- Front housing of a robot's wrist, round the rotating tool flange. It keeps grease in and carries the tool's electrical socket. 150 a year.
- Datum: the front face of a 76 mm ring behind it, with a 55 spigot 2 high, eight M3 screws on a 68 circle, at 67.5, 112.5, 135 and 157.5° either way from the socket, and a 3 mm dowel on the same circle, at 90° from the socket.
- Spindle: 35 across up to 45 mm ahead, then a 46.4 flange from 45 to 61. It has its own bearing.
- Seal available: 35 × 47 × 7.
- Socket: 15-way D-sub, fixing screws 33.3 apart. Its plug, a low one for ribbon cable, must stay below the tool face; its cable comes from behind, 42 mm off the axis.
- For the first 12 mm, on the socket's side, the housing sits in a saddle 63 wide, whose sides begin 22 mm from the axis and which closes 58 mm from it.
- A 4 mm gauge pin must reach the flange 53 ahead, square to the socket's side and opposite the dowel.
- Tool lock: four 5 mm holes through the wall opposite the socket, 48.5 and 56 ahead, 11 either side of the axis.

No bearing sits here, so stiffness matters little; the shape is set by one round bore and one socket beside it. I mill it from a 6061 block in four set-ups. It has deep pockets from the front and bores from both ends, and a casting would need most of that cutting anyway.

The body is 61 across with a wing of the same width that reaches 51 from the axis, inside the saddle. It ends 60.5 ahead, 0.5 short of the tool face. A 47 bore from the front takes the seal and leaves 0.3 round the flange.

The socket stands in a pocket 20 deep with 2.5 mm outer walls, and 4 mm remain toward the bore. A further recess 10 deep takes its soldered back.

A 76 flange, 4 thick, bolts to the ring. Two of the eight screws fall against the wing's sides, so 6.4 mm grooves let the driver in. The gauge hole is reamed. Four cross holes start on milled 6.5 mm spot faces.

The model, in CadQuery:

```python
"""Nose. x runs forward along the spindle's axis, and the ring's front face, the datum, is at x = 11; the socket lies toward +y."""

import math
import cadquery as cq

PITCH_OF = {3: 0.5, 4: 0.7, 5: 0.8, 6: 1, 8: 1.25, 10: 1.5}  # ISO metric coarse
CLEAR = {3: 3.4, 4: 4.5, 5: 5.5}
LEAD_IN = 0.5
ZERO_D = 4  # each axis has a pair of reamed holes of this size; a gauge pin through both holds it at a known angle while its encoder is set
BARREL_FRONT = 7.5
RING_D = 76
RING_T = 3.5
RING_PCD = 68
RING_SPIGOT = 55
SPIGOT_L = 2
RING_BORE = 44
RING_ANGLES = (67.5, 112.5, 135, 157.5, 202.5, 225, 247.5, 292.5)
RING_PIN = (3, 14)
NOSE_REAR, NOSE_FLANGE, NOSE_END, NOSE_D, NOSE_FILLET = BARREL_FRONT + RING_T, 4, 71.5, 61, 6.5
WING_Y, WING_WALL, WING_DEEP, WING_INNER, WING_R, GROOVE = 51, 2.5, 20, 55, 2.2, 6.4
NOSE_HOLE_X, NOSE_HOLE_Z, NOSE_HOLE_D = (59.5, 67), 11, 6.5
NOSE_SPOT_Y, NOSE_DRILL = -26, 5  # each mouth is a milled spot face, on whose floor the drill starts square
NOSE_SEAL_OD = 47
NOSE_SEAL_X = 48.5
TOOL_ZERO_X = 64
DSUB_Y = 42
DSUB_SCREW = 16.65
DSUB_L, DSUB_W, DSUB_ROOM, DSUB_WIRE = 28.5, 11.5, 10, 11  # room for its back and the soldered cores


def polar(r, angle):
    return r * math.cos(math.radians(angle)), r * math.sin(math.radians(angle))


def across(x):
    """The workplane across the spindle's axis at x."""
    return cq.Workplane("YZ", origin=(x, 0, 0))


RING_SCREWS, RING_PIN_AT = [polar(RING_PCD / 2, a) for a in RING_ANGLES], (0, RING_PCD / 2)
WING_FLOOR = NOSE_END - WING_DEEP
NOSE_LOCKS = [(x, s * NOSE_HOLE_Z) for x in NOSE_HOLE_X for s in (1, -1)]

# The flange and the round body, each with the socket's wing
flange = (
    across(NOSE_REAR).circle(RING_D / 2).extrude(NOSE_FLANGE)
    .union(across(NOSE_REAR).center(WING_Y / 2, 0).rect(WING_Y, NOSE_D).extrude(NOSE_FLANGE))
    .edges("|X").edges("<Y").fillet(NOSE_FILLET)
)
body = (
    across(NOSE_REAR + NOSE_FLANGE)
    .moveTo(0, -NOSE_D / 2)
    .lineTo(WING_Y, -NOSE_D / 2)
    .lineTo(WING_Y, NOSE_D / 2)
    .lineTo(0, NOSE_D / 2)
    .threePointArc((-NOSE_D / 2, 0), (0, -NOSE_D / 2))
    .close()
    .extrude(NOSE_END - NOSE_REAR - NOSE_FLANGE)
)
nose = flange.union(body)

# Wing pocket
pocket_y0, pocket_y1 = WING_INNER / 2 - 9, WING_Y - WING_WALL
wing_pocket = (
    across(WING_FLOOR)
    .center((pocket_y0 + pocket_y1) / 2, 0)
    .rect(pocket_y1 - pocket_y0, NOSE_D - 2 * WING_WALL)
    .extrude(WING_DEEP)
    .cut(across(WING_FLOOR).circle(WING_INNER / 2).extrude(WING_DEEP))
    .edges("|X").filter(lambda e: abs(e.Center().z) > 1).fillet(WING_R)
)
dsub_pocket = (
    across(WING_FLOOR - DSUB_ROOM)
    .center(DSUB_Y, 0)
    .rect(DSUB_W, DSUB_L)
    .extrude(DSUB_ROOM)
    .edges("|X").fillet(3.2)
)
nose = nose.cut(wing_pocket).cut(dsub_pocket)

# Spigot seat, spindle room and seal seat
room_x = NOSE_REAR + SPIGOT_L + 0.5
bore = (
    cq.Workplane("XY")
    .polyline([
        (NOSE_REAR, 0),
        (NOSE_REAR, RING_SPIGOT / 2 + LEAD_IN),
        (NOSE_REAR + LEAD_IN, RING_SPIGOT / 2),
        (room_x, RING_SPIGOT / 2),
        (room_x, RING_BORE / 2),
        (NOSE_SEAL_X, RING_BORE / 2),
        (NOSE_SEAL_X, NOSE_SEAL_OD / 2),
        (NOSE_END - LEAD_IN, NOSE_SEAL_OD / 2),
        (NOSE_END, NOSE_SEAL_OD / 2 + LEAD_IN),
        (NOSE_END, 0),
    ])
    .close()
    .revolve(360, (0, 0), (1, 0))
)
nose = nose.cut(bore)

# Tool zero
nose = nose.cut(cq.Workplane("XY", origin=(TOOL_ZERO_X, 0, 0)).circle(ZERO_D / 2).extrude(-NOSE_D))

# Driver grooves
nose = nose.cut(
    across(NOSE_REAR + NOSE_FLANGE)
    .pushPoints([p for p in RING_SCREWS if p[0] > 0])
    .circle(GROOVE / 2)
    .extrude(NOSE_END - NOSE_REAR - NOSE_FLANGE)
)

# Socket screws: a blind thread's core hole goes some pitches deeper
socket_screws = across(WING_FLOOR).pushPoints([(DSUB_Y, s * DSUB_SCREW) for s in (1, -1)])
nose = nose.cut(socket_screws.circle(3 / 2).extrude(-7.5))
nose = nose.cut(socket_screws.circle((3 - PITCH_OF[3]) / 2).extrude(-7.5 - 4 * PITCH_OF[3]))

# Ring screws, ring dowel and socket cable
nose = nose.cut(across(NOSE_REAR).pushPoints(RING_SCREWS).circle(CLEAR[3] / 2).extrude(NOSE_FLANGE))
nose = nose.cut(across(NOSE_REAR).pushPoints([RING_PIN_AT]).circle((RING_PIN[0] + 0.1) / 2).extrude(NOSE_FLANGE))
nose = nose.cut(
    across(NOSE_REAR).center(DSUB_Y, 0).circle(DSUB_WIRE / 2).extrude(WING_FLOOR - DSUB_ROOM - NOSE_REAR)
)

# Tool lock spot faces and holes
tool_locks = cq.Workplane("XZ", origin=(0, NOSE_SPOT_Y, 0)).pushPoints(NOSE_LOCKS)
nose = nose.cut(tool_locks.circle(NOSE_HOLE_D / 2).extrude(NOSE_D / 2 + NOSE_SPOT_Y))
nose = nose.cut(tool_locks.circle(NOSE_DRILL / 2).extrude(-8))

result = nose
```
